A spur wheel is needed for the waist drive of a robot arm, 400 a year. A case-hardened pinion of 24 teeth, module 2, 22 mm wide, drives it 4 to 1 at 120 mm centres. The pinion's torque peaks at 29 N m, and the wheel turns at up to 675 rpm, both ways, in grease that must reach both its sides.

Take the wheel's lower face as zero. It sits on a 104 mm flange with six M6 threads on an 86 mm circle, round a 66 mm journal. A ball bearing 78 mm across starts at height 22 and overhangs those screws. The housing round the wheel is 202 mm in bore. Total backlash should be 0.16 mm, half from each gear.

Four to one on 24 teeth makes 96 teeth, so the wheel is 196 mm over its tips and clears the housing by 3 mm. The peak tooth force is 29 / 0.024 = 1.2 kN. On a 20 mm face that is about 67 MPa at the tooth root, which pre-hardened 42CrMo4 carries without a later heat treatment that could distort the teeth. I turn the blank, drill it, then hob it with each tooth thinned by 0.08 mm.

The 22 mm pinion covers the full 20 mm face. The bearing hangs over the screws with 2 mm of height between, so the six M6 heads sink into counterbores 7 mm deep. The 66 mm bore centres the wheel on its journal. Four 6.6 mm holes on a 150 mm circle, outside the flange, let grease through to the other side.

The part in FreeCAD (millimetres):

```python
"""Waist wheel."""

import math
import FreeCAD as App
import Part
from FreeCAD import Vector


def polar(radius, angle):
    return Vector(radius * math.cos(math.radians(angle)), radius * math.sin(math.radians(angle)), 0)


def circle_of(count, pcd, start=0):
    return [polar(pcd / 2, start + 360 * k / count) for k in range(count)]


SPUR_MODULE = 2
WHEEL_TEETH = 96
BACKLASH = 0.08
WHEEL_W = 20
WHEEL_D = SPUR_MODULE * (WHEEL_TEETH + 2)
BORE_D = 66
EDGE = 0.5
HOLE_D = 6.6
SINK = (11, 7)  # screw heads: diameter, depth


def turned(outside, inside, width, edge):
    """A turned ring with its edges broken."""
    r, bore = outside / 2, inside / 2
    points = [(r - edge, 0), (r, edge), (r, width - edge), (r - edge, width),
              (bore + edge, width), (bore, width - edge), (bore, edge), (bore + edge, 0)]
    profile = Part.makePolygon([Vector(x, 0, z) for x, z in points + points[:1]])
    return Part.Face(profile).revolve(Vector(0, 0, 0), Vector(0, 0, 1), 360)


def flank(module, teeth, radius, backlash=BACKLASH):
    """Half the angle of an involute tooth at a radius, in degrees."""
    pitch_r, pressure = module * teeth / 2, math.radians(20)
    roll = math.acos(min(pitch_r * math.cos(pressure) / radius, 1))
    return math.degrees((math.pi * module / 2 - backlash) / (2 * pitch_r) + math.tan(pressure) - pressure - math.tan(roll) + roll)


def spur_outline(teeth):
    """An involute wheel with a tooth on +x."""
    pitch_r, step = SPUR_MODULE * teeth / 2, 360 / teeth
    root, tip = pitch_r - 1.25 * SPUR_MODULE, pitch_r + SPUR_MODULE + 0.2
    edges = []
    for k in range(teeth):
        rise, fall = ([polar(r, k * step + s * flank(SPUR_MODULE, teeth, r)) for r in (root, pitch_r, tip)] for s in (-1, 1))
        following = polar(root, (k + 1) * step - flank(SPUR_MODULE, teeth, root))
        edges += [Part.Arc(*rise).toShape(), Part.LineSegment(rise[2], fall[2]).toShape(),
                  Part.Arc(*fall[::-1]).toShape(), Part.LineSegment(fall[0], following).toShape()]
    return Part.Face(Part.Wire(edges))


# The seam of the turned blank lies in a tooth gap, so that it splits no tooth
blank = turned(WHEEL_D, BORE_D, WHEEL_W, EDGE)
blank = blank.rotated(Vector(0, 0, 0), Vector(0, 0, 1), 180 / WHEEL_TEETH)
wheel = blank.common(spur_outline(WHEEL_TEETH).extrude(Vector(0, 0, WHEEL_W)))

screws = circle_of(6, 86)
grease = circle_of(4, 150, start=45)
holes = [Part.makeCylinder(HOLE_D / 2, WHEEL_W, p) for p in screws + grease]
sinks = [Part.makeCylinder(SINK[0] / 2, SINK[1], p + Vector(0, 0, WHEEL_W - SINK[1])) for p in screws]

result = wheel.cut(holes).cut(sinks)
Part.show(result)
```
